This is the load deck of a small two-wheeled teaching robot: it covers the circuit board and a plug-in radio, and students set up to 4 kg on it. It rests on four standoffs with M2.5 threads, 5 mm across flats, at x ±28 and y ±23.5 from its datum, and must offer at least 75 × 65 mm of flat surface. A hand may press 100 N on the middle, and a fall may push 100 N fore and aft against an edge; use is indoors, and 3,000 are made each year.

Sheet metal would be stiffer, but it would screen the radio and could short the board if it came loose. I use two sheets of cast acrylic, 3 mm below and 2 mm above, each laser cut in one pass, with the protective paper left on the outside against scratches.

At 88 × 76 mm the plate is larger than the surface asked, but the heads of its four screws stand 1.4 mm above the 3 mm sheet, and on that sheet alone a flat load would rest on them. Between the heads, which are 4.7 mm across, only 51 × 76 mm would be clear, 14 mm too narrow for the 75 × 65 mm. That is why the upper sheet is there: it is cut alike but with 6 mm holes over the heads, which lie 0.6 mm below its surface, so a flat load rests on the acrylic and can use the whole 88 × 76 mm. It adds about 15 g. The paper is peeled from between the sheets and they are joined with double-sided adhesive film, laid on the upper one before it is cut, because solvent cement can craze laser-cut edges. Taken as a beam over the 56 mm between standoffs, 100 N in the middle gives 1,400 N mm. The section there is 73.5 mm wide after the slot, so the average stress in the 3 mm sheet alone is about 13 MPa, well below what acrylic breaks at. The 4 kg load gives about 5 MPa. The upper sheet takes a share and lowers both.

The four fixing holes are 3 mm in the lower sheet, so the screws don't wedge in the brittle sheet, and their centres lie at least 9.5 mm from the edge. The outline sits 5 mm toward the front. It also has a 5 × 9 mm window, a 13 × 2.5 mm slot and two more 3 mm holes.

The part in build123d (millimetres):

```python
"""Top plate, two sheets glued together. The origin lies on the underside, amid the four standoffs."""

from build123d import *

SIDES = (-1, 1)
POST_PITCH = (56, 47)
PLATE_W, PLATE_D, PLATE_T, PLATE_Y, PLATE_CORNER = 88, 76, 3, -5, 1
PLATE_WINDOW, PLATE_WINDOW_X = (5, 9), -24
PLATE_SLOT, PLATE_SLOT_Y = (13, 2.5), -26.5
PLATE_HOLE_D, PLATE_HOLE = 3, (14, 13)
UPPER_T, HEAD_HOLE_D = 2, 6  # the upper sheet, and its holes that sink the screw heads


def corners(x, y):
    return [(a * x, b * y) for a in SIDES for b in SIDES]


POSTS = corners(POST_PITCH[0] / 2, POST_PITCH[1] / 2)

with BuildPart() as plate:
    with BuildSketch():
        with Locations((0, PLATE_Y)):
            RectangleRounded(PLATE_W, PLATE_D, PLATE_CORNER)
            with Locations((PLATE_WINDOW_X, 0)):
                Rectangle(*PLATE_WINDOW, mode=Mode.SUBTRACT)
            with Locations(*[(s * PLATE_HOLE[0], s * PLATE_HOLE[1]) for s in SIDES]):
                Circle(PLATE_HOLE_D / 2, mode=Mode.SUBTRACT)
        with Locations((0, PLATE_SLOT_Y)):
            Rectangle(*PLATE_SLOT, mode=Mode.SUBTRACT)
        with Locations(*POSTS):
            Circle(PLATE_HOLE_D / 2, mode=Mode.SUBTRACT)
    extrude(amount=PLATE_T + UPPER_T)
    with BuildSketch(Plane.XY.offset(PLATE_T)):  # room for the screw heads in the upper sheet
        with Locations(*POSTS):
            Circle(HEAD_HOLE_D / 2)
    extrude(amount=UPPER_T, mode=Mode.SUBTRACT)

result = plate.part
```
